Design the first reduction gear of a small toy drive, 4:1 from the motor and running on a fixed 2 mm steel pin; the yearly need is 200,000. Along the pin, from the gearbox frame's thrust ring at 0, the cover's thrust boss stands at 7.5 mm. A 9-tooth motor pinion (module 0.5, 20 degrees, profile shift +0.3) runs 11.25 mm away, with teeth up to 4.95 mm. The next wheel (36 teeth, shift -0.3, 3 mm wide) runs 11.5 mm away, from 3.75 to 6.75 mm. The stalled motor gives 2.9 mN m, and outside the 4.8 mm thrust ring the motor's housing lies 0.55 mm below it.

The centre distances leave 36 teeth for the wheel and 10 for the small gear, moulded as one piece. I choose acetal, since it runs on a steel pin with little grease.

At stall the gear carries 2.9 × 4 = 11.6 mN m, or 4.6 N at the small gear's 2.5 mm pitch radius. Over a 3 mm face, with a form factor near 0.25, that is about 12 MPa at the tooth's root, so strength isn't the issue. Running freely matters more: the bore is 2.1 mm, the length 7.2 mm, and the wheel's teeth are thinned by 0.1 mm for backlash.

The wheel is 3 mm wide at the rim with a 1.5 mm web in the middle, so it cools evenly. Three gates spaced round the web help to keep it round. They sit on pads level with the rim, outside the thrust ring, where their stubs have room over the motor's housing.

The model, in FreeCAD:

```python
"""First gear. z is the distance from the toy's middle: the frame's thrust ring, the brief's 0, lies at z = 15.55."""

import math
import FreeCAD as App
import Part
from FreeCAD import Vector

MODULE, SHIFT, BACKLASH = 0.5, 0.3, 0.1
BIG = 36
LITTLE = 10
GEAR_BORE = 2.1
GATES = {"pinion": 1.9, "first": 5, "second": 1.55, "output": 5.5}  # the ring of three pin gates on each gear
GATE_PAD = 1.8
GEAR_Y = 15.7
GEAR_PITCH = 3.6
GEAR_WIDE = 3


def step(point, length, angle):
    return point + Vector(length * math.cos(math.radians(angle)), length * math.sin(math.radians(angle)), 0)


def posts(z, spots, d, height, taper):
    """Round posts or cored holes, d across at z. They narrow away from it by the taper; a negative height runs backward."""
    end = d / 2 - abs(height) * math.tan(math.radians(taper))
    way = Vector(0, 0, math.copysign(1, height))
    shapes = []
    for spot in spots:
        foot = spot + Vector(0, 0, z)
        if taper:
            shapes.append(Part.makeCone(d / 2, end, abs(height), foot, way))
        else:
            shapes.append(Part.makeCylinder(d / 2, abs(height), foot, way))
    return shapes


def holes(z, spots, d, depth, lead=0.3):
    """Straight cored holes with a lead-in."""
    shapes = posts(z, spots, d, depth, 0)
    if lead:
        shapes += posts(z, spots, d + 2 * lead, math.copysign(1.2 * lead, depth), 45)
    return shapes


def teeth(z, count, shift, backlash=0):
    """An involute gear outline, 20 degrees; a tooth points along x."""
    pressure = math.radians(20)
    pitch = MODULE * count / 2
    base, tip, root = pitch * math.cos(pressure), pitch + MODULE * (1 + shift), pitch - MODULE * (1.25 - shift)
    involute = lambda a: math.tan(a) - a
    thick = MODULE * (math.pi / 2 + 2 * shift * math.tan(pressure)) - backlash
    half = lambda r: math.degrees(thick / (2 * pitch) + involute(pressure) - involute(math.acos(min(base / r, 1))))
    middle = (base + tip) / 2
    edges = []
    for k in range(count):
        turn = 360 * k / count
        at = lambda r, way: step(Vector(0, 0, z), r, turn + way * half(r))
        gap = step(Vector(0, 0, z), root, turn + 180 / count)
        following = step(Vector(0, 0, z), root, turn + 360 / count - half(root))
        edges += [
            Part.LineSegment(at(root, -1), at(base, -1)).toShape(),
            Part.Arc(at(base, -1), at(middle, -1), at(tip, -1)).toShape(),
            Part.LineSegment(at(tip, -1), at(tip, 1)).toShape(),
            Part.Arc(at(tip, 1), at(middle, 1), at(base, 1)).toShape(),
            Part.LineSegment(at(base, 1), at(root, 1)).toShape(),
            Part.Arc(at(root, 1), gap, following).toShape(),
        ]
    return Part.Face(Part.Wire(edges))


def gear_wheel(z, count, wide):
    """A toothed rim on a web in its middle."""
    wheel = teeth(z, count, -SHIFT, BACKLASH).extrude(Vector(0, 0, wide))
    for face, way in ((z, 1), (z + wide, -1)):
        wheel = wheel.cut(posts(face, [Vector(0, 0, 0)], MODULE * count - 4.6, way * 0.75, 10))
    return wheel


def gate_spots(name):
    return [step(Vector(0, 0, 0), GATES[name], 60 + 120 * k) for k in range(3)]


def gate_pads(name, z, way):
    """Three pads on a web, level with the rim, for pin gates whose stubs stand clear of everything; way points into the gear."""
    return posts(z, gate_spots(name), GATE_PAD, way, -10)


gear = gear_wheel(GEAR_Y, BIG, GEAR_WIDE)
gear = gear.fuse(posts(GEAR_Y, [Vector(0, 0, 0)], 4.4, 1.5, 0))
gear = gear.fuse(teeth(GEAR_Y + 2, LITTLE, SHIFT).extrude(Vector(0, 0, 2 * GEAR_PITCH - 2)))
gear = gear.cut(holes(GEAR_Y, [Vector(0, 0, 0)], GEAR_BORE, 12, 0.2))
gear = gear.fuse(gate_pads("first", GEAR_Y, 1))

result = gear.removeSplitter()
Part.show(result)
```
